Soft pads press on the ends of brick rows so that a gripper can lift them by friction. Each pad covers a steel plate 68 mm wide and 102 mm high, whose lower edge is level with the bottom of the brick to within 2 mm; the brick's end is 115 mm high. The plate hangs on a spring that leans back 5 degrees, lower edge outward, under the full load of 614 N. The row carries itself as an arch, so the force must enter the brick in its lowest 40 mm and spread evenly there. Bricks are abrasive and dusty. At 24 a gripper, this makes 1,440 a year, and other widths will be wanted.

The force has to stay low on a brick while the plate behind it tilts. A flat pad can't do that, so this one is a wedge.

Its lowest 34 mm is the pressing land. Thickness there goes from 18 mm at the bottom edge to 15 mm, a slope of 3 in 34, or 5 degrees. When the spring leans back under full load, the land stands upright and lies flat on the brick. Mean pressure is 614 N / (68 × 34 mm) = 0.27 MPa.

Above the land, the rubber falls away to 2 mm at the top edge. At this lean that part keeps clear of the brick, but it still covers the steel.

The section is the same all along, so natural rubber of 60 Shore A is extruded as a profile and cut to 68 mm. One die serves every width. The flat back is bonded to the plate.

The part in build123d (millimetres):

```python
"""Pad. A rubber wedge over the whole plate, drawn lying on its back: y = 0 is its lower edge, z = 0 the face bonded to the plate.
Its land lies flat when the spring is bent, low on the end brick, so that the row hangs as a high arch."""

from build123d import *

FINGER_W = 68
PAD_H = 102
PAD_T, PAD_LAND, PAD_CREASE_T, PAD_TOP_T = 18, 34, 15, 2
PAD_SECTION = [(0, 0), (PAD_H, 0), (PAD_H, PAD_TOP_T), (PAD_LAND, PAD_CREASE_T), (0, PAD_T)]

with BuildPart() as pad:
    with BuildSketch(Plane.YZ):
        with BuildLine():
            Polyline(*PAD_SECTION, close=True)
        make_face()
    extrude(amount=FINGER_W / 2, both=True)

result = pad.part
```
